Two of these drive a small toy, one at each end of an axle, so we need 120,000 a year from one design. Each rolls on the floor and also shuttles a slide by ±1 mm; the two slides must run half a turn apart.

Distances are along the axle from the toy's middle, in mm. The axle is 2 thick and ends at 6.1. Its last 1.9 has a flat, 0.35 deep, and the flats at the two ends face opposite ways. The gearbox wall is at 4.2; pin caps on it reach 4.7, from a radius of 4.9 outward.

The slide's rail begins at 6.8. Its yoke lies from 6.9 to 8.0, with an upright slot 2.6 wide.

The tyre is a bought rubber ring, 13 bore and 1.5 thick, and must roll at 17 diameter. The axle brings up to 1.9 mN m. The wheel is pressed on by hand.

The slide needs a crank, so the wheel carries one itself: a 2.4 mm pin, 1 mm off centre, from 6.6 to 8.1. The bore is D-shaped with its flat toward that pin. Since the axle's flats face opposite ways, two identical wheels end up half a turn apart and can't be fitted wrongly.

The bore is 0.04 mm tight and 1.8 mm deep. It is blind, so the wheel stops on the axle's end, 0.1 mm clear of the gearbox. The 4.8 mm hub is just wide enough to carry the whole foot of the crank pin.

The rim is 14.5 mm across with a groove 0.25 mm deep. That stretches the ring's bore from 13 to 14 mm, enough to hold it, and makes it roll at 17 mm. The rim starts at 4.85, outside the pin caps.

Moulded acetal slides well in the yoke. The mould opens along the axle, and the groove has a lip 0.25 mm high on either side, which would catch a plain mould half wherever it parts. So the groove needs two slides, which close round the rim and draw back sideways.

The part in CadQuery (millimetres):

```python
"""Crank wheel. Its D bore goes on the axle one way only, and stops on the axle's end."""

import cadquery as cq

PLATE = 1.1
GRIP = 0.04
LEAD_IN = 0.3
WHEEL_R = 8.5
AXLE = (2, 12.2)
AXLE_FLAT = (0.35, 1.9)
HUB_Y, TREAD_Y, HUB_D = (4.3, 6.6), (4.85, 6.45), 4.8
TYRE_CORD, TYRE_GROOVE = 1.5, 0.25  # a 13 x 1.5 O-ring, stretched to a bore of 14
CRANK_R, CRANK_D, CRANK_END = 1, 2.4, 8.1


def peg(at, d, length):
    """A round pin with a chamfered tip; here it is the crank pin."""
    return cq.Workplane("XY", origin=at).circle(d / 2).extrude(length).faces(">Z").edges().chamfer(LEAD_IN)


def socket(at, d, depth):
    """What is cut for a pin: a round hole with a lead-in."""
    return (
        cq.Workplane("XZ", origin=at)
        .polyline([(0, 0), (d / 2 + LEAD_IN / 2, 0), (d / 2, LEAD_IN), (d / 2, depth), (0, depth)])
        .close()
        .revolve(360, (0, 0, 0), (0, 1, 0))
    )


def wheel(radius, tread, hub, hub_d):
    """Rim, web and hub."""
    width = tread[1] - tread[0]
    recess = cq.Workplane("XY", origin=(0, 0, tread[0] + PLATE)).circle(radius - PLATE).extrude(width)
    boss = cq.Workplane("XY", origin=(0, 0, hub[0])).circle(hub_d / 2).extrude(hub[1] - hub[0])
    return (
        cq.Workplane("XY", origin=(0, 0, tread[0]))
        .circle(radius)
        .extrude(width)
        .faces(">Z")
        .edges()
        .chamfer(0.15)
        .cut(recess)
        .union(boss)
    )


def axle_flat(tight=0):
    """What is ground off the axle's right end; it faces the crank pin."""
    (depth, length), r = AXLE_FLAT, AXLE[0] / 2
    return cq.Workplane("XY", origin=(0, r - depth - tight / 2, AXLE[1] / 2 - length)).box(
        4 * r, 2 * r, AXLE[1], centered=(True, False, False)
    )


def make_tyre():
    return (
        cq.Workplane("XZ")
        .moveTo(WHEEL_R - TYRE_CORD / 2, sum(TREAD_Y) / 2)
        .circle(TYRE_CORD / 2)
        .revolve(360, (0, 0, 0), (0, 1, 0))
    )


crank = (
    wheel(WHEEL_R - TYRE_CORD + TYRE_GROOVE, TREAD_Y, HUB_Y, HUB_D)
    .cut(make_tyre())
    .union(peg((0, CRANK_R, HUB_Y[1]), CRANK_D, CRANK_END - HUB_Y[1]))
    .cut(socket((0, 0, HUB_Y[0]), AXLE[0] - GRIP, AXLE[1] / 2 - HUB_Y[0]).cut(axle_flat(GRIP)))
)

result = crank
```
